- Holds an SMA video socket at the tail of a quadcopter, its antenna pointing up and back.
- Datum: frame centre, x forward; z = 0 at the floor of a 15 mm bay between two decks.
- Two standoffs, 5 mm across, at (-72, ±10.5). Other soft sleeves fill their lower 7.5 mm.
- The upper deck is 2 mm thick and has a notch 14 mm wide, open to the rear, with its round front end at x = -60. The deck's tails on both sides of it are rounded at R3.5 about the standoffs. Washers 7.5 mm across lie on it over both standoffs.
- A circuit board fills the bay ahead of x = -68.
- Socket: 1/4-36 thread, 8 mm hexagon, with a tail reaching 11 mm behind its seat.
- No screws of its own; it must not rattle.
- Soft plastics can be moulded here but not printed.
- Outdoors, with crashes; 300 a year.

A rigid bracket would pass every crash on to the socket, so this one is TPU, moulded in one piece.

Two sleeves grip the standoffs. Their 4.7 mm bores stretch over 5 mm, and at 7.8 mm high they are 0.3 mm too tall for the space left, so the decks squeeze them still. The bores lie at a slant to the mould's slides and are drilled afterwards. The sleeves' front is cut off at x = -68.3, clear of the board.

Between them a cup, 19 mm across, leans back at 45 degrees. The socket passes through a 2 mm floor, 2.5 mm inside the mouth, where the rim shelters its nut; the thread that takes the antenna stands out past the rim. Behind the floor a hexagonal pocket stops it turning, and a 12 mm hollow leaves room for the tail, which ends near x = -71.

A tongue, 13.4 mm wide, lies in the deck's notch and steadies the cup sideways. Recesses 7.6 mm wide clear the washers.

CAD program (OpenSCAD, mm):

```openscad
// Video antenna mount.

$fn = 96;
eps = 0.01;

BAY = 15;
ARM_T = 4;
PLATE_T = 2;
HEAD_H = 1.65;
Z_CLAMP = HEAD_H;
Z_ARM = Z_CLAMP + PLATE_T;
Z_LOWER = Z_ARM + ARM_T;
Z_BAY = Z_LOWER + PLATE_T;
Z_TOP = Z_BAY + BAY;
TAIL_POST = [-72, 10.5];
BOARD_SIZE = 36;
REAR_BOARD_X = -50;
NOTCH_HALF = 7;
NOTCH_X = -60;
POST_D = 5;
WALL = 2;
ROOM = 0.3;
STRETCH = 0.15;  // a side, of a bore over the standoff that it grips
SQUEEZE = 0.3;  // of the stacked sleeves between the decks
SLEEVE_D = 8.5;
SLEEVE_H = BAY / 2;
SLEEVE_BORE = POST_D - 2 * STRETCH;
SLEEVE_FRONT = REAR_BOARD_X - BOARD_SIZE / 2 - ROOM;  // nothing in the bay reaches past it to the rear board
SHROUD_MOUTH = [-82, 29];
SHROUD_TILT = 45;
SHROUD_D = 19;
SHROUD_L = 13;
// standard SMA bulkhead socket, 1/4-36 with an 8 mm hexagon; a tail of 11 ends behind the rear board
SHROUD_DEPTH = 2.5;
SMA_HOLE = 6.5;
SMA_HEX = 8;
// behind the hexagon the shroud is hollow, for the tail and its lead
SMA_HEX_L = 3;
TAIL_ROOM = 12;

Z_SPLIT = Z_BAY + SLEEVE_H;
Z_SLEEVES = Z_TOP + SQUEEZE;  // top of the sleeves
SMA_SEAT = -SHROUD_DEPTH - WALL;  // from the shroud's mouth

post_x = TAIL_POST[0];
post_y = TAIL_POST[1];
tongue = NOTCH_HALF - ROOM;

// Origin in the middle of the shroud's mouth, z out of it.
module at_mouth() {
    translate([SHROUD_MOUTH[0], 0, SHROUD_MOUTH[1]])
        rotate([0, -SHROUD_TILT, 0])
            children();
}

module sleeves() {
    translate([post_x, 0, Z_SLEEVES - BAY])
        linear_extrude(BAY)
            hull()
                for (side = [1, -1])
                    translate([0, side * post_y])
                        circle(d = SLEEVE_D);
}

module shroud() {
    at_mouth()
        translate([0, 0, -SHROUD_L])
            cylinder(d = SHROUD_D, h = SHROUD_L);
}

// The tongue lies in the top deck's notch, above the bay.
module deck_tongue() {
    translate([NOTCH_X - NOTCH_HALF, 0, Z_SLEEVES - eps])
        linear_extrude(PLATE_T - SQUEEZE + eps) {
            circle(tongue);
            translate([-SLEEVE_D, -tongue])
                square([SLEEVE_D, 2 * tongue]);
        }
}

// Room for the top deck's tail and its washers.
module deck_room() {
    for (side = [1, -1])
        translate([post_x, side * post_y, Z_SLEEVES])
            linear_extrude(SHROUD_L)
                hull()
                    for (x = [0, SHROUD_L])
                        translate([x, 0])
                            circle(post_y - tongue);
}

module sma_socket() {
    at_mouth() {
        translate([0, 0, -SHROUD_DEPTH])
            cylinder(r = SHROUD_D / 2 - WALL, h = SHROUD_DEPTH + eps);
        translate([0, 0, SMA_SEAT - eps])
            cylinder(d = SMA_HOLE, h = WALL + 2 * eps);
        translate([0, 0, SMA_SEAT - SMA_HEX_L - eps])
            cylinder(r = SMA_HEX / 2 / cos(30), h = SMA_HEX_L + eps, $fn = 6);
        translate([0, 0, SMA_SEAT - SMA_HEX_L - 2 * SHROUD_L])
            cylinder(d = TAIL_ROOM, h = 2 * SHROUD_L);
    }
}

// Without the sleeves' bores. x and y are the brief's, but z = 0 lies 9.65 mm
// below the bay's floor, which is at Z_BAY.
module video_mount_body() {
    difference() {
        union() {
            sleeves();
            shroud();
            deck_tongue();
        }
        // everything below the split between the stacked sleeves
        translate([post_x - BOARD_SIZE, -BOARD_SIZE, Z_SPLIT - BAY])
            cube([2 * BOARD_SIZE, 2 * BOARD_SIZE, BAY]);
        // the rear board's room in the bay
        translate([SLEEVE_FRONT, -BOARD_SIZE / 2, Z_SLEEVES])
            mirror([0, 0, 1])
                cube([BOARD_SIZE, BOARD_SIZE, BAY]);
        deck_room();
        sma_socket();
    }
}

difference() {
    video_mount_body();
    for (side = [1, -1])
        translate([post_x, side * post_y, Z_SPLIT - 1])
            cylinder(d = SLEEVE_BORE, h = SLEEVE_H + SQUEEZE + 2);
}
```
